Each drawer of a cooled plate store must shut against room air with a light push, since a small robot closes it many times a day. The seal lies round an opening 150 mm wide and 54 mm high, with 3.2 mm corners. Taking the opening's lower edge and middle as datum, a rebate 2.2 mm deep reaches 78.5 mm to each side, 2.7 mm down and 58 mm up, with 5 mm corners. The drawer's flat front covers all of it and stops on the frame's face. Closing may spend no more than 10 N on the seal. The air inside is 15 °C colder and damp. Yearly need: 2400.

A closing force of 10 N over a seal this long rules out solid rubber, so this is a frame of soft foam, 3 mm thick. The front stops level with the rebate's edge and squeezes it to 2.2 mm, by 27%. The ring's area is about 1370 mm². An estimated 5 N therefore means only 3.6 kPa, which sets how soft the foam must be; the force is to be tested. Open cells would soak up the damp, but fully closed ones are too stiff: soft closed-cell sponge rubber presses back with about 14 to 35 kPa at a quarter's squeeze, which is 19 to 48 N here. So the foam is semi-closed-cell EPDM, which takes up little water and comes in grades of a few kPa. One that presses back with 7.3 kPa at this squeeze uses up the whole 10 N.

Outside it measures 156.8 × 60.5 mm, 0.1 mm inside the rebate all round, so it lies flat without buckling. Nothing grips it there, so it is glued to the rebate's floor. The inner edge follows the opening exactly and leaves the drawer's way free. The rim is 3.4 mm wide at the sides, 2.6 mm below and 3.9 mm above.

The shape is flat with one thickness, so a steel-rule die cuts it from sheet in one stroke, corners included.

The part in FreeCAD (millimetres):

```python
"""Drawer gasket. Soft foam in the frame's rebate; the drawer's front squeezes it by a quarter, with about 5 N. z = 0 lies 3 below the opening's lower edge; the drawer's front is toward -y"""

import FreeCAD as App
import Part
from FreeCAD import Vector

OPENING_W = 150
OPENING_Z = (3, 57)
GASKET_W = 157
GASKET_Z = (0.3, 61)
GASKET_T = 3


def pad(x0, x1, z0, z1, r, start, end):
    """A block from y = start to end, its corners in (x, z) rounded by r."""
    block = Part.makeBox(x1 - x0, end - start, z1 - z0, Vector(x0, start, z0))
    corners = [e for e in block.Edges if abs(e.Vertexes[0].Y - e.Vertexes[1].Y) > 1e-6]
    return block.makeFillet(r, corners)


def drawer_opening(start, end):
    return pad(-OPENING_W / 2, OPENING_W / 2, OPENING_Z[0], OPENING_Z[1], 3.2, start, end)


def gasket_outline(start, end, play=0):
    return pad(play - GASKET_W / 2, GASKET_W / 2 - play, GASKET_Z[0] + play, GASKET_Z[1] - play, 5, start, end)


gasket = gasket_outline(-GASKET_T, 0, 0.1).cut(drawer_opening(-GASKET_T - 1, 1))

result = gasket
Part.show(result)
```
